This is the floor of a sealed electronics box in a robot's hull. It carries the units and gets rid of their heat. Centreline x = 0; y runs rearward, in mm.

- It rests on four M6 tapped tabs at x = ±141, y = -415 and -60. The hull walls stand at x = ±159.
- The box's aluminium walls will be welded to its top, outside faces at x = ±148, y = -405 and -70.
- Inside, on M4: two motor drivers, 130 × 90 (holes 118 × 78); converter, 106 × 70 (94 × 58); and, with two holes each, contactor (68 apart), relay (48), resistor (62), fuse (58) and radio (64).
- A 190 × 110 circuit board stands on six M3 posts, 90 × 100 apart.

Cooling air passes underneath; it is damp and dirty. The contents total about 2.5 kg. Thirty a year.

Heat has to leave through the floor, because the box is sealed. I make the floor a flat aluminium plate, 4.76 mm thick, with drivers and converter screwed straight onto it. The plate spreads their heat and gives it to the air below. 5052 welds well to the walls and stands damp air without paint.

The thickness also carries the threads: M4 gets nearly seven turns, so no nuts are needed and the units go in from above. The 22 M4 and six M3 holes are laser-cut and then tapped.

The plate is 298 × 374 mm, which leaves about 10 mm to each hull wall. Its four 6.6 mm fixing holes lie ahead of and behind the welded walls. None of these four screws enters the sealed space, and the box can be lifted out with its lid on. The threads for the units and the board's posts do go right through the floor, so all 28 need thread locker to keep water out.

The drivers sit side by side at the rear. Converter, contactor and small parts fill the middle, and board and radio the front, away from the heavy currents.

The part in build123d (millimetres):

```python
"""Tray."""

from functools import cache
from build123d import *

FRAME_T = 4.76
CLEAR = {3: 3.4, 4: 4.5, 5: 5.5, 6: 6.6, 8: 9, 10: 11, 12: 13.5, 16: 18}
TRAY_Z = 286
TRAY_Y = (-425, -51)
TRAY_X = 149
TAB_SCREW_X = 141
TRAY_SCREW_YS = (-415, -60)
UNITS = {"Traction driver": ((130, 90, 45), [(-70, -129), (70, -129)]), "Converter": ((106, 70, 32), [(-82, -222)]), "Main fuse": ((80, 36, 30), []),
         "Branch fuse": ((70, 24, 26), [(13, -256)]), "Contactor": ((80, 56, 62), [(95, -222)]), "Precharge relay": ((60, 30, 30), [(13, -222)]),
         "Precharge resistor": ((74, 22, 16), [(13, -189)]), "Radio": ((76, 52, 24), [(97, -335)])}  # length, width, height; places on the tray
UNIT_EAR = 6
BOARD_AT = (-40, -335)
BOARD_HOLES = (90, 100, 3, 2)
DOWN = (Align.CENTER, Align.CENTER, Align.MAX)


def grid(dx, dy, z=0):
    return [Pos(i * dx / 2, j * dy / 2, z) for i in (-1, 1) for j in (-1, 1)]


def outline(*corners, treat=fillet):
    """A face through corners (u, v), or (u, v, size) where the corner is rounded or chamfered."""
    with BuildSketch() as sketch:
        Polygon(*[c[:2] for c in corners], align=None)
        for corner in corners:
            if len(corner) == 3:
                treat(sketch.vertices().sort_by_distance(corner[:2])[0], corner[2])
    return sketch.sketch


def drill(places, d, depth):
    """Holes down from places whose z points out of the work."""
    with Locations(*places):
        Cylinder(d / 2, depth, align=DOWN, mode=Mode.SUBTRACT)


def panel(plane, t, *corners):
    extrude(plane * outline(*corners), amount=t, dir=plane.z_dir)


TRAY_SCREWS = [Pos(s * TAB_SCREW_X, y, TRAY_Z) for s in (-1, 1) for y in TRAY_SCREW_YS]
BOARD_SCREWS = [(p.position.X, p.position.Y) for p in GridLocations(*BOARD_HOLES).local_locations]


def unit_holes(size):
    length, width, _ = size
    return grid(length - 2 * UNIT_EAR, width - 2 * UNIT_EAR) if width > 60 else [Pos(s * (length / 2 - UNIT_EAR), 0) for s in (-1, 1)]


@cache
def make_tray():
    front, back = TRAY_Y
    with BuildPart() as tray:  # the floor of the electrics box, and its heat sink in the cooling air
        panel(Plane.XY.offset(TRAY_Z - FRAME_T), FRAME_T, (-TRAY_X, front, 3), (TRAY_X, front, 3), (TRAY_X, back, 3), (-TRAY_X, back, 3))
        drill(TRAY_SCREWS, CLEAR[6], FRAME_T)
        drill([Pos(*at, TRAY_Z) * p for size, places in UNITS.values() for at in places for p in unit_holes(size)], 4, FRAME_T)
        drill([Pos(*BOARD_AT, TRAY_Z) * Pos(*p) for p in BOARD_SCREWS], 3, FRAME_T)
    return tray.part


result = make_tray()
```
